We need the frame of a small mill's rotary axis: one a year, under 1.5 kg. Places are (across, up) from the spindle axis, seen from the rear; depths run forward from the rear face.

- Table: 58 below the axis; 10 mm key in the middle slot, M8 bolts at ±45.
- Rear bearing: 47 × 12, depth 8 to 20.
- Front bearing housing: 55.98 round from depth 56 to 70, with a 55.5 tail back to 38.2; four M5 on a 66 circle, at 45°.
- Brake jaws between them: 55 round, 16 wide, middle at depth 30. Their 13.6 sleeve, with O-ring 10 × 2, enters from the right at up 16.
- Motor: 57 frame, 47.14 pattern, 38.1 pilot, at (−82.5, 4), face at depth 11, adjustable by 4.5.
- Belt and 68.4 pulley: to depth 7.
- Sensor fork: 22 wide, from −44 to −26 across, floor at depth 12; M3 at (−40, ±7.5).
- Rear cover: M4 at (−108.7, −41.7), (−43, 32.5), (23.3, −41.7); 3 mm dowels at (−33, 34.5), (15, −43).
- Under the cover, on a floor at depth 4: signal board, M3 at (−95.5, −29.5), (−71.5, −41.5); cable clip, M4 at (−41, −31.5); M12 cable gland through the plate at (−61.5, −38).

Cutting load: 300 N down at depth 139.

Bearings, motor and table must stay true to each other, so spindle block and motor plate are one piece, milled from a block of aluminium 6061-T6. Steel would weigh nearly three times as much and break the limit.

The block is 70 long and 90 wide with a 65 waist; its feet are 104 across and 10 thick. The plate is 14 thick. A well 8 deep takes belt and pulley, and a 3 deep pocket in front takes the motor's flange, which leaves a 3 web for its screws. Their slots give the 4.5 of travel.

The rear bearing is pressed into a 46.98 seat. From the front, one 56 bore takes jaws and housing. The sleeve's 14 bore opens to 15 at its mouth, with a 15° lead-in that spares the O-ring.

The table bolts stand right under the block's flanks, so a 9 wide flute in each flank lets a hex driver down to them. The underside and key groove are cut after the bores, and true to them.

The part in build123d (millimetres):

```python
"""Body. Spindle block and motor plate in one; z = 0 is the rear face, the block lies below."""

import math
from build123d import *

CENTRE = 58  # table to spindle axis
TOP = 40
LEFT = 117.5
HALF = 45
CREST = 22.5
SIDE_LOW = -12.5
WAIST = 32.5
WAIST_TOP = -27.5
FOOT = 52
FOOT_T = 10
PLATE_T = 14
BODY_L = 70
CORNER_R = 5
SHOULDER_R = 3
NECK_R = 12
ROOT_R = 6.5
TOE_R = 2
REAR_CHAMFER = 1
LEAD_IN = 0.5
TOP_HOLE_Y, TOP_HOLE_D, TOP_HOLE_MOUTH_D = 10, 5, 5.6
TOP_HOLE_DEPTH = 2  # it ends above the belt's well
TABLE_PITCH = 45
TABLE_BOLT_Y = 45
TABLE_BOLTS = [(side * TABLE_PITCH, TABLE_BOLT_Y) for side in (-1, 1)]
TABLE_BOLT_SLOT = 9  # it runs on up each flank as a flute, in which a straight hex driver reaches the bolt
BOLT_SEAT_D, BOLT_SEAT_H, BOLT_SEAT_CUT = 18, 8, 4
KEY_GROOVE_W, KEY_GROOVE_DEPTH = 10.02, 4
KEY_SCREW_PITCH = 36
KEY_TAP_DEPTH = 10
COVER_SCREWS = [(-108.7, -41.7), (-43, 32.5), (23.3, -41.7)]
COVER_TAP_DEPTH = 10.5
DOWELS = [(-33, 34.5), (15, -43)]
DOWEL_HOLE = 2.97
DOWEL_IN = 6
ROOM_DEPTH = 4
WELL_DEPTH, WELL_LOW = 8, -25  # the belt runs in a deeper well, close to the motor's face
ROOM_R = 36.5
ROOM_LEFT, ROOM_TOP, ROOM_LOW, ROOM_RIGHT = -113.5, 36, -46.5, 9
ROOM_CORNER_R = 4.5
BOSS_R = 6.3
MOTOR_AT = (-82.5, 4)
MOTOR_S = 57
MOTOR_Y = 11  # its flange is let into the plate
MOTOR_PITCH = 47.14
SLIDE_OUT, SLIDE_IN = 2, 2.5  # the motor's travel in its slots, to tighten and to fit the belt
MOTOR_SLOT_W, PILOT_SLOT_W = 4.3, 38.2
MOTOR_POCKET_W, MOTOR_POCKET_R = MOTOR_S + 2, 6.5
MOTOR_HOLES = [(MOTOR_AT[0] + i * MOTOR_PITCH / 2, MOTOR_AT[1] + j * MOTOR_PITCH / 2) for i in (-1, 1) for j in (-1, 1)]
BELT_PITCH = 3
WHEEL_TEETH, PINION_TEETH = 72, 16
WHEEL_R, PINION_R = (n * BELT_PITCH / (2 * math.pi) for n in (WHEEL_TEETH, PINION_TEETH))
BELT_CENTRES = math.hypot(*MOTOR_AT)
BELT_HEADING = math.degrees(math.atan2(MOTOR_AT[1], MOTOR_AT[0]))
BELT_SPREAD = math.asin((WHEEL_R - PINION_R) / BELT_CENTRES)
BEARING_T = 12
REAR_BEARING_Y = WELL_DEPTH + BEARING_T
RING_SEAT_D, THROAT_D = 46.98, 41  # N7
HOUSING_D = 56
CAP_CIRCLE, CAP_SCREW_ANGLES = 66, (45, 135, 225, 315)
CAP_TAP_DEPTH = 14
BRAKE_Y, BRAKE_UP = 30, 16  # far enough forward that the jaws clear the rear bearing's shoulder
BRAKE_W = 16
BRAKE_END_PLAY = 0.2
BRAKE_FLOOR_Y, HOUSING_END_Y = (BRAKE_Y + side * (BRAKE_W / 2 + BRAKE_END_PLAY) for side in (-1, 1))
BRAKE_BORE = 14
BRAKE_MOUTH_D, BRAKE_MOUTH_X = 15, 38.4  # clear of the O-ring, down to where the bore is whole under the shoulder
BRAKE_LEAD_ANGLE, BRAKE_LEAD_R = 15, 3  # the O-ring's lead-in (ISO 3601-2), rounded at both ends
BRAKE_LEAD_X = BRAKE_MOUTH_X - (BRAKE_MOUTH_D - BRAKE_BORE) / 2 / math.tan(math.radians(BRAKE_LEAD_ANGLE))
FORK_ARM_T = 4
FORK_FLOOR_Y = WELL_DEPTH + FORK_ARM_T
FORK_TIP = -26
FORK_R = 3
FORK_SCREWS = [(-40, -7.5), (-40, 7.5)]
FORK_POCKET_W, FORK_POCKET_END = 22.1, -47.5
WIRE_WAY_W, WIRE_WAY_R = 6, 2.6
M3_TAP_DEPTH = 8
BOARD_AT = (-83.5, -35.5)
BOARD_HOLES = [(-12, 6), (12, -6)]
BOARD_SCREWS = [(BOARD_AT[0] + x, BOARD_AT[1] + y) for x, y in BOARD_HOLES]
GLAND_AT = (-61.5, -38)
CLIP_AT = (-41, -42)
CLIP_REACH = 10.5
CLIP_SCREW = (CLIP_AT[0], CLIP_AT[1] + CLIP_REACH)
CLIP_TAP_DEPTH = 8
UP = (Align.CENTER, Align.CENTER, Align.MIN)
DOWN = (Align.CENTER, Align.CENTER, Align.MAX)


def polar(r, angle):
    return r * math.cos(math.radians(angle)), r * math.sin(math.radians(angle))


def rounded(*corners):
    """A polygon of (x, y, corner radius)."""
    with BuildSketch() as shape:
        Polygon(*[c[:2] for c in corners], align=None)
        for x, y, radius in corners:
            if radius:
                fillet(shape.vertices().sort_by_distance((x, y, 0))[0], radius)
    return shape.sketch


def half_section(*points):
    """The section of a turned piece, from (diameter, z) points."""
    with BuildSketch(Plane.XZ) as section:
        Polygon(*[(d / 2, z) for d, z in points], align=None)
    return section.sketch


FLANK = [(WAIST, WAIST_TOP, NECK_R), (HALF, SIDE_LOW, SHOULDER_R), (HALF, TOP - HALF + CREST, SHOULDER_R), (CREST, TOP, SHOULDER_R)]
TOE = [(FOOT, -CENTRE, 0), (FOOT, FOOT_T - CENTRE, TOE_R), (WAIST, FOOT_T - CENTRE, ROOT_R)]


def plate_outline():
    return rounded((-LEFT, -CENTRE, 0), *TOE, *FLANK, (-LEFT, TOP, CORNER_R))


def block_outline():
    return rounded(*TOE, *FLANK, *[(-x, y, r) for x, y, r in reversed(TOE + FLANK)])


def belt_space(*lower_corners):
    """Round the large pulley, along the belt's upper run and past the boss of the upper cover screw."""
    normal = BELT_HEADING - 90 + math.degrees(BELT_SPREAD)
    touch = polar(ROOM_R, normal)
    boss_x = COVER_SCREWS[1][0] - BOSS_R
    boss_y = touch[1] + (touch[0] - boss_x) / math.tan(math.radians(normal))
    with BuildSketch() as outline:
        add(rounded((ROOM_LEFT, ROOM_TOP, ROOM_CORNER_R), *lower_corners, (ROOM_RIGHT, 0, 0), (*touch, 0), (boss_x, boss_y, ROOM_CORNER_R), (boss_x, ROOM_TOP, ROOM_CORNER_R)))
        Circle(ROOM_R)
    return outline.sketch


def room_outline():
    """With room below the belt for board, gland and leads."""
    x, y = (v + BOSS_R for v in COVER_SCREWS[0])
    with BuildSketch() as outline:
        add(belt_space((ROOM_LEFT, y, ROOM_CORNER_R), (x, y, BOSS_R - 0.3), (x, ROOM_LOW, ROOM_CORNER_R), (ROOM_RIGHT, ROOM_LOW, ROOM_CORNER_R)))
        fillet(outline.vertices().sort_by_distance((ROOM_RIGHT, -ROOM_R, 0))[0], SHOULDER_R)
    return outline.sketch


def well_outline():
    """Its lower edge leaves the large pulley along the belt's lower run."""
    normal = BELT_HEADING + 90 - math.degrees(BELT_SPREAD)
    touch = polar(ROOM_R, normal)
    knee_x = touch[0] + (touch[1] - WELL_LOW) * math.tan(math.radians(normal))
    return belt_space((ROOM_LEFT, WELL_LOW, ROOM_CORNER_R), (knee_x, WELL_LOW, 0), (*touch, 0))


def motor_slots(places, width):
    with BuildSketch() as slots:
        with Locations(*[(x + (SLIDE_IN - SLIDE_OUT) / 2, y) for x, y in places]):
            SlotCenterToCenter(SLIDE_IN + SLIDE_OUT, width)
    return slots.sketch


def motor_pocket():
    with BuildSketch() as pocket:
        with Locations((MOTOR_AT[0] + (SLIDE_IN - SLIDE_OUT) / 2, MOTOR_AT[1])):
            RectangleRounded(MOTOR_POCKET_W + SLIDE_IN + SLIDE_OUT, MOTOR_POCKET_W, MOTOR_POCKET_R)
    return pocket.sketch


def fork_pocket():
    """The sensor fork's seat, with the way for its wires under the belt."""
    half, way = FORK_POCKET_W / 2, FORK_POCKET_END + WIRE_WAY_W
    return rounded((FORK_POCKET_END, WELL_LOW, WIRE_WAY_R), (way, WELL_LOW, WIRE_WAY_R), (way, -half, 1), (FORK_TIP, -half, FORK_R), (FORK_TIP, half, FORK_R), (FORK_POCKET_END, half, FORK_R))


def brake_bore_section():
    """Half of the sleeve's bore, as (x, radius): mouth, lead-in and sealing land."""
    bore, mouth = BRAKE_BORE / 2, BRAKE_MOUTH_D / 2
    return rounded((0, 0, 0), (HALF, 0, 0), (HALF, mouth, 0), (BRAKE_MOUTH_X, mouth, BRAKE_LEAD_R), (BRAKE_LEAD_X, bore, BRAKE_LEAD_R), (0, bore, 0))


with BuildPart() as body:
    extrude(plate_outline(), amount=-PLATE_T)
    extrude(block_outline(), amount=-BODY_L)
    chamfer(body.faces().sort_by(Axis.Z)[-1].edges(), REAR_CHAMFER)
    chamfer(body.faces().sort_by(Axis.Z)[0].edges(), LEAD_IN)
    extrude(room_outline(), amount=-ROOM_DEPTH, mode=Mode.SUBTRACT)
    extrude(well_outline(), amount=-WELL_DEPTH, mode=Mode.SUBTRACT)
    extrude(fork_pocket(), amount=-FORK_FLOOR_Y, mode=Mode.SUBTRACT)
    # Rear bearing seat, throat, and the bore for brake and housing
    lead = 2 * LEAD_IN
    revolve(half_section((0, -WELL_DEPTH), (RING_SEAT_D + lead, -WELL_DEPTH), (RING_SEAT_D, -WELL_DEPTH - LEAD_IN), (RING_SEAT_D, -REAR_BEARING_Y), (THROAT_D, -REAR_BEARING_Y), (THROAT_D, -BRAKE_FLOOR_Y),
                         (HOUSING_D, -BRAKE_FLOOR_Y), (HOUSING_D, LEAD_IN - BODY_L), (HOUSING_D + lead, -BODY_L), (0, -BODY_L)), Axis.Z, mode=Mode.SUBTRACT)
    with Locations(*[(*polar(CAP_CIRCLE / 2, a), -BODY_L) for a in CAP_SCREW_ANGLES]):
        Cylinder(5 / 2, CAP_TAP_DEPTH, align=UP, mode=Mode.SUBTRACT)
    # Slots for the motor's screws and pilot, and the pocket for its flange
    extrude(motor_slots(MOTOR_HOLES, MOTOR_SLOT_W), amount=-PLATE_T, mode=Mode.SUBTRACT)
    extrude(motor_slots([MOTOR_AT], PILOT_SLOT_W), amount=-PLATE_T, mode=Mode.SUBTRACT)
    with BuildSketch(Plane.XY.offset(-PLATE_T)):
        add(motor_pocket())
    extrude(amount=PLATE_T - MOTOR_Y, mode=Mode.SUBTRACT)
    # Tapped and reamed holes of the rear
    for places, d, start, depth in ((COVER_SCREWS, 4, 0, COVER_TAP_DEPTH), (DOWELS, DOWEL_HOLE, 0, DOWEL_IN), (BOARD_SCREWS, 3, ROOM_DEPTH, M3_TAP_DEPTH), (FORK_SCREWS, 3, FORK_FLOOR_Y, M3_TAP_DEPTH),
                                    ([CLIP_SCREW], 4, ROOM_DEPTH, CLIP_TAP_DEPTH), ([GLAND_AT], 12, ROOM_DEPTH, PLATE_T - ROOM_DEPTH)):
        with Locations(*[(x, y, -start) for x, y in places]):
            Cylinder(d / 2, depth, align=DOWN, mode=Mode.SUBTRACT)
    # Bore for the brake's sleeve
    with BuildSketch(Plane((0, BRAKE_UP, -BRAKE_Y))):
        add(brake_bore_section())
    revolve(axis=Axis((0, BRAKE_UP, -BRAKE_Y), (1, 0, 0)), mode=Mode.SUBTRACT)
    # Key groove with its screws; slots, seats and flutes for the table bolts
    underside = Plane((0, -CENTRE, 0), x_dir=(1, 0, 0), z_dir=(0, 1, 0))
    with BuildSketch(underside):
        with Locations((0, BODY_L / 2)):
            Rectangle(KEY_GROOVE_W, BODY_L)
    extrude(amount=KEY_GROOVE_DEPTH, mode=Mode.SUBTRACT)
    with BuildSketch(underside):
        with Locations((0, BODY_L / 2)), GridLocations(0, KEY_SCREW_PITCH, 1, 2):
            Circle(4 / 2)
    extrude(amount=KEY_GROOVE_DEPTH + KEY_TAP_DEPTH, mode=Mode.SUBTRACT)
    for width, start, high in ((TABLE_BOLT_SLOT, 0, FOOT_T), (BOLT_SEAT_D, BOLT_SEAT_H, BOLT_SEAT_CUT)):
        with BuildSketch(underside.offset(start)):
            with Locations(*[(side * FOOT, TABLE_BOLT_Y) for side in (-1, 1)]):
                SlotCenterToCenter(2 * (FOOT - TABLE_PITCH), width)
        extrude(amount=high, mode=Mode.SUBTRACT)
    with BuildSketch(underside):
        with Locations(*TABLE_BOLTS):
            Circle(TABLE_BOLT_SLOT / 2)
    extrude(amount=CENTRE + TOP, mode=Mode.SUBTRACT)
    with Locations(Location((0, TOP, -TOP_HOLE_Y), (-90, 0, 0))):
        CounterSinkHole(TOP_HOLE_D / 2, TOP_HOLE_MOUTH_D / 2, TOP_HOLE_DEPTH, 90)

result = body.part
```
